This part is the cooling coil of a bench condenser. Solvent vapour at up to 100 °C goes down inside it and turns to liquid; water at up to 0.5 bar surrounds it.

Take the coil's lower end as height zero. A hooked glass stem is fused to each end. Both stems meet the coil on a circle of 11 mm radius about the vertical axis, at heights 0 and 155.25 mm, on opposite sides of the axis. They are hooked for a left-handed coil and have a 4 mm bore; their outside and slope will be matched to yours.

The coil is lowered through a 30.5 mm mouth into a 34 mm bore. It needs at least 153 cm² of outer surface, a fall of 8° or more everywhere so that nothing stays inside, and room for water between turns. No wall may end up under 1.2 mm. Quantity: 2,000 a year.

Vapour on one side and cold water on the other call for a glass that expands little, so the coil is borosilicate 3.3. Softened tube is wound on a mandrel.

The tube is 7 mm outside with a 1.5 mm wall, which keeps the 4 mm bore. Winding thins the outside of the bend to about 1.5 × 11 / (11 + 2.75) = 1.2 mm, the least allowed. The coil is 29 mm across, so it passes the mouth with 0.75 mm a side and stands 2.5 mm off the jacket.

The ends lie opposite each other, so the count must be a whole number of turns plus a half. I take 13.5, at an even 11.5 mm pitch. The fall is 9.4°, about 4 mm stays open between turns, and 946 mm of tube gives 208 cm². The helix also flexes, so it takes up the difference in expansion between itself and the cooler jacket.

CAD program (CadQuery, mm):

```python
"""Coil."""

import cadquery as cq

TUBE_R, COIL_R, COIL_PITCH, COIL_SWEEP = 3.5, 11, 11.5, 13.5 * 360
TUBE_WALL = 1.5  # 1.2 is left on the outside of the winding
TUBE_BORE_R = TUBE_R - TUBE_WALL
COIL_H = COIL_PITCH * COIL_SWEEP / 360


def tubing(plane, radius):
    """The section of the coil's tube."""
    return cq.Workplane(plane).circle(radius).circle(TUBE_BORE_R)


helix = cq.Wire.makeHelix(COIL_PITCH, COIL_H, COIL_R, lefthand=True)
coil = tubing(cq.Plane.named("XZ", origin=(COIL_R, 0, 0)), TUBE_R).sweep(
    cq.Workplane(obj=helix), isFrenet=True
)

result = coil
```
